Two of these raise a crawler's camera, one each side of a hood; 300 a year. Origin is the drive shaft's axis, distances forward and up.

The shaft ends in a 10.93 square, 6.7 long from its shoulder, with an M5 screw and 20 mm washer to clamp the arm. The square's sides are parallel and square to the line between the arm's ends. The front pivot is 250 away, a plastic bush 10 outside and 6.5 long under its flange.

The swing is 1° to 71° above level. With the arm down, a fixed lug lies under it from 30 to 58 forward, its top 7 below the axis. A flat cover strip lies across both arms' top edges, from 16 to 174 behind the front pivot, on M3 screws at 26, 95 and 164. Peak torque is 15 N m per arm. Sewage, knocks, hosing.

The arm has to be deep at the shaft, yet pass over a lug only 7 below the axis. A straight one would hit it. So I put a knee 70 forward and 10 up, which clears the lug by about 1 with the arm down. From the knee to the front pivot is 180, enough for the strip's 174 of straight edge.

The root is rounded to 12, which leaves 4 mm outside the corners of the broached 11 mm square. At 15 N m the square's faces see about 65 MPa, fair for 6061-T6. Beyond the knee the arm is 16 deep.

Its thickness is 7. That is 0.3 more than the shaft's square, so the washer clamps the arm, and it seats the whole bush. It also leaves 2 mm each side of the M3 threads in the top edge. Milled from plate, tumbled and anodised.

CAD program (CadQuery, mm):

```python
"""Upper arm."""

import math
import cadquery as cq

ARM_T = 7
ARM_R = 8
ARM_L = 250
UPPER_KNEE = (70, 10)
SQUARE = 11
BUSH_D = 10
STRIP_SCREWS = (26, 95, 164)
STRIP_SLOPE = math.atan2(UPPER_KNEE[1], ARM_L - UPPER_KNEE[0])
PITCH = {2: 0.4, 2.5: 0.45, 3: 0.5, 4: 0.7, 5: 0.8, 6: 1, 8: 1.25}


def belt(a, b):
    """A plate inside a taut line round two circles (u, v, r)."""
    way = math.atan2(b[1] - a[1], b[0] - a[0])
    half = math.acos((a[2] - b[2]) / math.dist(a[:2], b[:2]))

    def rim(c, angle):
        return (c[0] + c[2] * math.cos(angle), c[1] + c[2] * math.sin(angle))

    return (
        cq.Workplane("XY")
        .moveTo(*rim(a, way + half))
        .threePointArc(rim(a, way + math.pi), rim(a, way - half))
        .lineTo(*rim(b, way - half))
        .threePointArc(rim(b, way), rim(b, way + half))
        .close()
        .extrude(ARM_T)
    )


def arm_blank(knee, root_r):
    """An arm with a knee, from its pivot at the origin to its tip at -x."""
    elbow = (-knee[0], knee[1], ARM_R)
    return belt((0, 0, root_r), elbow).union(belt(elbow, (-ARM_L, 0, ARM_R)))


def on_upper_edge(z=0.0):
    """A workplane on the upper arm's straight top edge, with x counted from its tip; z lies across the arm."""
    c, s = math.cos(STRIP_SLOPE), math.sin(STRIP_SLOPE)
    return cq.Workplane(
        cq.Plane(origin=(-ARM_L - ARM_R * s, ARM_R * c, z), xDir=(c, s, 0), normal=(-s, c, 0))
    )


arm = (
    arm_blank(UPPER_KNEE, ARM_R + 4)
    .moveTo(0, 0)
    .rect(SQUARE, SQUARE)
    .moveTo(-ARM_L, 0)
    .circle(BUSH_D / 2)
    .cutThruAll()
)

# Blind M3 threads, with the core hole running on under them
screws = [(along, 0) for along in STRIP_SCREWS]
arm = (
    arm.copyWorkplane(on_upper_edge(ARM_T / 2))
    .pushPoints(screws)
    .hole(3, 7)
    .pushPoints(screws)
    .hole(3 - PITCH[3], 7 + 2 * PITCH[3])
)

result = arm
```
